The bottom of a pneumatic gripper: it bolts to a machine and houses the piston that spreads the jaws. Datum: centre of the mounting face, z up, angles from the air side.

- Machine: three M5 screws at 60°, 180° and 300°, two 3 mm dowels at 90° and 270°, all on a 44 mm circle.
- Piston: runs in a 34 mm bore, stands on a floor at z = 4 and reaches z = 25.2. It stands on a foot 14 mm across and 2.8 mm high; when it is down, the groove of its guide ring starts at z = 7.65.
- Body above: 63.5 mm across, seam at z = 11.3, flat side 28.6 from the axis. Its 38 mm pilot bore runs up from the seam. Two O-rings in its underside seal on this part's seam face: one round the pilot, in a pocket 42.2 mm across, and one round the air crossing, in a pocket 6.8 mm across. M3 threads at radius 28, at 45°, 105°, 225° and 285°; a slot for a 3 mm dowel at radius 28, 165°.
- A loose gland rests on this part at z = 25.8.
- Air to 7 bar: two M5 ports on the air side, one to the piston's underside, one to a crossing in the seam at x = 22.9, y = -9.8. A third supply arrives from the body at z = 14.9, 0°, and must get above the piston.
- 300 a year.

Cylinder and mounting plate are one piece, turned from a slug of 6061-T6. Bore and tower are cut in one chucking, so the piston runs true to the body.

- The tower is 37.92 mm across and fits the body's pilot bore. Its rim at z = 25.8 carries the gland.
- A flat on the tower, 18.2 mm from the axis, lets the body's air rise. An 8 mm wide notch in the rim lets it in above the piston. Below the bore's lead-in the wall behind the flat is 1.2 mm, and 7 bar puts 0.7 × 17 / 1.2 = 10 MPa in it.
- A 2.5 mm drilling at z = 6.35 feeds the piston's underside. A 2 mm hole rises from the other port to the seam.
- The port flat lies at 28.5 mm, 0.1 mm behind the body's, so a fitting on the body never catches on the base.
- Four M3 heads sink into the mounting face, which stays flat against the machine.

The part in CadQuery (millimetres):

```python
"""Base. Mounting plate and spreading cylinder in one. The right port opens the jaws; the left one feeds the ejector."""

import math
import cadquery as cq

EDGE = 0.3                      # edge break and lead-in
SEAM_EDGE = 0.2
MOUTH = 0.4                     # a hole's chamfer is this much wider than the hole
DRILL_POINT = 140
REAM_STOCK = 0.2
SEAL_LEAD = (0.4, 1.1)          # 20 degree lead-in that a seal passes: across, along
PILOT_PLAY = 0.08               # on diameter; 0.03 once both faces have their hard coat
OUTER_D = 63.5
BASE_H = 11.3
BOLT_R = 28
BOLT_ANGLES = (45, 105, 225, 285)
BOLT_SEAT_Z, M3_CLEAR, M3_HEAD = 4.5, 3.4, 5.9
DOWEL_L = 8
BASE_DOWEL = 165
DOWEL_PRESS, DOWEL_SLIP = (2.98, DOWEL_L / 2), (3.02, 4.5)
MOUNT_R, MOUNT_ANGLES, MOUNT_TAP = 22, (60, 180, 300), (5, 0.8, 8)   # three M5 on PCD 44
MOUNT_DOWEL_ANGLES = (90, 270)                                  # for 3 mm ISO 2338 dowels
FLAT_X = 28.6
BASE_FLAT_X = FLAT_X - 0.1      # never proud of the body, so the upper fitting seats on its own land
PORT_Y, PORT_Z, CLOSE_PORT_Z, PORT_TAP, PORT_MOUTH = 8.9, 7.15, 14.9, (5, 0.8, 4.5), 0.2
AIR_D = 2.5
OPEN_AIR_Z, OPEN_AIR_L = 6.35, 15.5                             # enters the bore below the piston's guide ring
CHANNEL_H = 0.8
NOTCH_W = 8
FEED_X, FEED_Y, FEED_D, FEED_FOOT_Z = 22.9, -9.8, 2, 7.6        # the ejector's air crosses the seam here
BORE_D, BORE_FLOOR_Z, BORE_LEAD = 34, 4, (0.55, 1.5)            # at 5.5 bar, 499 N to open and 437 N to close
TOWER_D, TOWER_TOP_Z = 38, 25.8                                 # the tower is the body's pilot
R = OUTER_D / 2


def turned(points):
    """A turned shape, from the (radius, height) corners of half its section."""
    return cq.Workplane("XZ").polyline(points).close().revolve(360, (0, 0, 0), (0, 1, 0))


def point_length(d):
    return d / 2 / math.tan(math.radians(DRILL_POINT / 2))


def core_d(d, pitch):
    return round((d - pitch) * 20) / 20


def core_depth(pitch, depth):
    return depth + 2 * pitch


def pilot_d(d):
    return round(d - REAM_STOCK, 1)


def pilot_depth(depth):
    return depth + 0.7


def hole(*steps, mouth=MOUTH, point=True):
    """The room that a hole takes, from z = 0 down: steps of (diameter, depth)."""
    points, top = [(0, 0)], mouth / 2
    if mouth:
        points.append(((steps[0][0] + mouth) / 2, 0))
    for d, depth in steps:
        points += [(d / 2, -top), (d / 2, -depth)]
        top = depth
    return turned(points + [(0, -top - point * point_length(steps[-1][0]))]).val()


def tapped(tap, mouth=MOUTH, point=True):
    """A tapped hole, from (diameter, pitch, depth)."""
    d, pitch, depth = tap
    return hole((d, depth), (core_d(d, pitch), core_depth(pitch, depth)), mouth=mouth, point=point)


def reamed(ream, mouth=MOUTH):
    """A reamed hole, from (diameter, depth)."""
    d, depth = ream
    return hole(ream, (pilot_d(d), pilot_depth(depth)), mouth=mouth)


def around(r, angles, z=0.0, below=False):
    """Places on a circle; below: for what goes in from underneath."""
    return cq.Workplane("XY").pushPoints([
        cq.Location((0, 0, 0), (0, 0, 1), a)
        * cq.Location((r, 0, z))
        * cq.Location((0, 0, 0), (1, 0, 0), 180 * below)
        for a in angles
    ])


def drilled(places, room):
    """The room of one hole, repeated at each place."""
    return places.eachpoint(lambda loc: room.moved(loc), True)


def flat_side(x, bottom, top):
    """All that lies beyond x on the side of the ports."""
    return cq.Workplane("XY", origin=(x, 0, bottom)).box(R, OUTER_D, top - bottom, centered=(False, True, False))


TOWER_R = (TOWER_D - PILOT_PLAY) / 2
BASE_OUTSIDE = [(R - EDGE, 0), (R, EDGE), (R, BASE_H - SEAM_EDGE), (R - SEAM_EDGE, BASE_H), (TOWER_R, BASE_H),
                (TOWER_R, TOWER_TOP_Z - SEAL_LEAD[1]), (TOWER_R - SEAL_LEAD[0], TOWER_TOP_Z)]
BASE_INSIDE = [(0, BORE_FLOOR_Z), (BORE_D / 2, BORE_FLOOR_Z), (BORE_D / 2, TOWER_TOP_Z - BORE_LEAD[1]), (BORE_D / 2 + BORE_LEAD[0], TOWER_TOP_Z)]
CHANNEL_X, CHANNEL_Z = TOWER_D / 2 - CHANNEL_H, CLOSE_PORT_Z - AIR_D / 2

port_face = cq.Workplane("YZ", origin=(BASE_FLAT_X, 0, 0))
notch = (
    cq.Workplane("XY", origin=(R / 2, 0, TOWER_TOP_Z))
    .slot2D(R + NOTCH_W, NOTCH_W)
    .extrude(-CHANNEL_H)
)

base = (
    turned([(0, 0)] + BASE_OUTSIDE + BASE_INSIDE[::-1])
    .cut(flat_side(BASE_FLAT_X, 0, BASE_H))
    .cut(flat_side(CHANNEL_X, CHANNEL_Z, TOWER_TOP_Z))
    .cut(notch)
    .cut(drilled(port_face.pushPoints([(-PORT_Y, PORT_Z), (PORT_Y, PORT_Z)]), tapped(PORT_TAP, PORT_MOUTH, point=False)))
    .cut(drilled(port_face.pushPoints([(PORT_Y, OPEN_AIR_Z)]), hole((AIR_D, OPEN_AIR_L), mouth=0)))
    .cut(drilled(cq.Workplane("XY").pushPoints([(FEED_X, FEED_Y, BASE_H)]), hole((FEED_D, BASE_H - FEED_FOOT_Z), mouth=0)))
    .cut(drilled(around(BOLT_R, BOLT_ANGLES, below=True), hole((M3_HEAD, BOLT_SEAT_Z), (M3_CLEAR, BASE_H), mouth=0)))
    .cut(drilled(around(MOUNT_R, MOUNT_ANGLES, below=True), tapped(MOUNT_TAP)))
    .cut(drilled(around(MOUNT_R, MOUNT_DOWEL_ANGLES, below=True), reamed(DOWEL_SLIP)))
    .cut(drilled(around(BOLT_R, [BASE_DOWEL], BASE_H), reamed(DOWEL_PRESS)))
)

result = base
```
